In a model airplane's wing latch a slider moves 2 mm against a spring to free a pin, and this part guides it, stops it at both ends and keeps it in place. Take the pin's axis as datum, u along the travel and w off the base: at rest the slider reaches from u -12 to 19, is 8 mm wide and 7.6 mm high, and its thumb tab, from u 5.6 to 9 and 6 mm wide, stands up to w 22.6; the spring, 5 mm across, pushes with up to 3.1 N on a wall at u 21. The base is 2.5 mm thick in all, with 2.1 mm holes at u -16 and 24.6, and neighbours leave room from u -21 to 27 and 5.8 mm to each side, or 4 mm beyond u 23; 6,000 a year.

A small box with one open face suits injection moulding, and ABS glues well. The mould parts on the open face.

The cavity is 33 mm long, the slider's 31 mm plus 2 mm of travel, so its end walls are the stops and the aft one also takes the spring. It is 8.4 mm wide and 7.8 mm deep, which leaves 0.2 mm round the slider. The walls are about 1.4 mm thick and drafted 0.7°.

A window in the roof, 6.0 x 6.6 mm at its tightest, gives the tab its travel with 0.3 mm to spare on every side.

Two ears, 1.4 mm thick, reach over the holes in the base. A 1.9 mm peg under each locates the housing while the glue sets and ends 0.2 mm short of the far side. Over the ears it is 44.2 mm long and fits between its neighbours.

The part in FreeCAD (millimetres):

```python
"""Latch housing."""

import math
import FreeCAD as App
import Part
from FreeCAD import Vector

DRAFT = 1.5  # on the ears and pegs
PLY = 2
LATCH_TRAVEL = 2
LATCH_PEGS = (-16, 24.6)
LATCH_EAR = 1.8
LATCH_FLOOR = 0.5


def tan(angle):
    return math.tan(math.radians(angle))


def rect(u0, u1, v0, v1, z, corner=0):
    """A rectangular wire at the height z, with rounded corners."""
    if not corner:
        return Part.makePolygon([Vector(u0, v0, z), Vector(u1, v0, z), Vector(u1, v1, z), Vector(u0, v1, z), Vector(u0, v0, z)])
    centres = [(u1 - corner, v0 + corner), (u1 - corner, v1 - corner), (u0 + corner, v1 - corner), (u0 + corner, v0 + corner)]
    arcs = []
    for (u, v), start in zip(centres, (-90, 0, 90, 180)):
        angles = [math.radians(start + turn) for turn in (0, 45, 90)]
        arcs.append([Vector(u + corner * math.cos(a), v + corner * math.sin(a), z) for a in angles])
    edges = []
    for arc, following in zip(arcs, arcs[1:] + arcs[:1]):
        edges.append(Part.Arc(*arc).toShape())
        edges.append(Part.LineSegment(arc[2], following[0]).toShape())
    return Part.Wire(edges)


def drafted(sides, z, depth, corner=0, draft=DRAFT):
    """A prism from the height z that narrows upwards, with rounded corners."""
    u0, u1, v0, v1 = sides
    inset = depth * tan(draft)
    bottom = rect(u0, u1, v0, v1, z, corner)
    top = rect(u0 + inset, u1 - inset, v0 + inset, v1 - inset, z + depth, corner - inset if corner else 0)
    return Part.makeLoft([bottom, top], True, True)


def seat(sides, z, depth, draft=DRAFT):
    """A drafted pocket whose floor, at depth from the height z, has just these sides."""
    u0, u1, v0, v1 = sides
    grow = depth * tan(draft)
    mouth = rect(u0 - grow, u1 + grow, v0 - grow, v1 + grow, z)
    floor = rect(u0, u1, v0, v1, z + depth)
    return Part.makeLoft([mouth, floor], True, True)


def cone(base, d, depth, draft=DRAFT):
    """A drafted round peg, pointing down, that has the diameter d at its far end."""
    return Part.makeCone(d / 2 + depth * tan(draft), d / 2, depth, base, Vector(0, 0, -1))


LATCH_WALL = 1.4
LATCH_DEPTH = 7.8
SLIDER_FROM = -12
SLIDER_TO = 19
SLIDER_HALF = 4
THUMB = (3.4, 6, 23)
SPRING_FITTED = 12
SPRING_SEAT = SLIDER_TO + LATCH_TRAVEL - SPRING_FITTED  # the spring lies in a channel of the slider, and bears on the housing's end
THUMB_X = SPRING_SEAT - THUMB[0]
LATCH_EARS = (LATCH_PEGS[0] - LATCH_EAR, LATCH_PEGS[1] + LATCH_EAR, -2.8, 2.8)


def latch_outline(grow):
    """The housing seen along the pin."""
    wall = LATCH_WALL + grow
    return (SLIDER_FROM - wall, SLIDER_TO + LATCH_TRAVEL + wall, -SLIDER_HALF - 0.2 - wall, SLIDER_HALF + 0.2 + wall)


def latch_housing_outside():
    body = drafted(latch_outline(0.05), 0, LATCH_DEPTH + LATCH_WALL, draft=0.7)
    ears = drafted(LATCH_EARS, 0, LATCH_WALL, 1.5)
    return body.fuse(ears).removeSplitter()


def latch_housing_rooms():
    window = (THUMB_X - 0.4, SPRING_SEAT + LATCH_TRAVEL + 0.4, -THUMB[1] / 2 - 0.4, THUMB[1] / 2 + 0.4)
    return [seat(latch_outline(-LATCH_WALL), -0.5, LATCH_DEPTH + 0.5, 0.7), drafted(window, 1, LATCH_DEPTH + LATCH_WALL, draft=0.7)]


def latch_pegs():
    return [cone(Vector(u, 0, 0), 1.9, LATCH_FLOOR + PLY - 0.2) for u in LATCH_PEGS]


housing = latch_housing_outside()
for room in latch_housing_rooms():
    housing = housing.cut(room)
housing = housing.multiFuse(latch_pegs()).removeSplitter()

result = housing
Part.show(result)
```
